The upper bearing of a 69,000 rpm pump spindle needs a soft mount, so that the rotor can pass its critical speeds. Design the piece that carries the bearing in that mount.

The bearing is 19 mm across and 5 mm wide, with steel rings; its outer ring is 16 mm inside. A spring pushes it upward with 21 N. The piece stands in an aluminium housing, in a bore of 25.5 mm. There it has 9.75 mm of height between a fixed ledge below and a soft flat pad above, 19 to 25 mm across, which takes the thrust. A spinning hub 12.5 mm across rises from the bearing through the pad.

The rotor may swing 0.1 mm to each side and no more. In normal running the piece must not touch the housing metal to metal, nor tilt under side load. The bearing's outer ring must be free to slide in it. It works in vacuum at up to about 80 °C. One per pump, 600 a year.

Side load from the balls should meet the rubber evenly, so two silicone O-rings, 23 × 1.5 mm, stand 2 mm above and 2 mm below the ball plane. Their grooves are 2 mm wide and 23 mm across at the bottom; in the 25.5 mm housing bore the cord is squeezed to 1.25 mm. The body is 25.3 mm across, which gives the 0.1 mm of swing before metal stops it.

The bearing slides in a 19.01 mm bore. I turn the holder from 304 stainless, because aluminium would grow away from the steel ring: over 60 K the fit opens by about 0.015 mm in aluminium and 0.008 mm in 304.

A lip 2 mm thick takes the 21 N and passes it to the pad. Its 16 mm eye touches only the outer ring and clears the spinning hub by 1.75 mm.

The holder is 9 mm long, so 0.75 mm stays free at the ledge. Under the grooves 2 mm of wall remains.

The model, in CadQuery:

```python
"""Bearing holder, drawn upside down: z = 0 is the lip's face, which lies against the pad above it in the pump."""

import cadquery as cq

UPPER_W = 5
HOLDER_D = 25.3
HOLDER_LIP = 2
HOLDER_SEAT = 25.5
UPPER_EYE = 16
HOLDER_BORE = 19.01  # the bearing's outer ring slides in it, and the spring seats it on the lip
DAMPER_D, DAMPER_W, DAMPER_SPAN, DAMPER_LAND = 23, 2, 4, 1.5
balls = HOLDER_LIP + UPPER_W / 2
UPPER_DAMPERS = (balls - DAMPER_SPAN / 2, balls + DAMPER_SPAN / 2)
UPPER_HOLDER_L = UPPER_DAMPERS[1] + DAMPER_W / 2 + DAMPER_LAND


def ring(inside, outside, high):
    return cq.Workplane("XY").circle(outside / 2).circle(inside / 2).extrude(high)


holder = (
    cq.Workplane("XY")
    .circle(HOLDER_D / 2)
    .extrude(UPPER_HOLDER_L)
    .edges("%CIRCLE")
    .chamfer(0.3)
    .faces(">Z")
    .workplane()
    .cboreHole(UPPER_EYE, HOLDER_BORE, UPPER_HOLDER_L - HOLDER_LIP)
    .faces(">Z")
    .edges(cq.selectors.RadiusNthSelector(0))
    .chamfer(0.3)
)

for z in UPPER_DAMPERS:
    holder = holder.cut(ring(DAMPER_D, HOLDER_SEAT, DAMPER_W).translate((0, 0, z - DAMPER_W / 2)))

result = holder
```
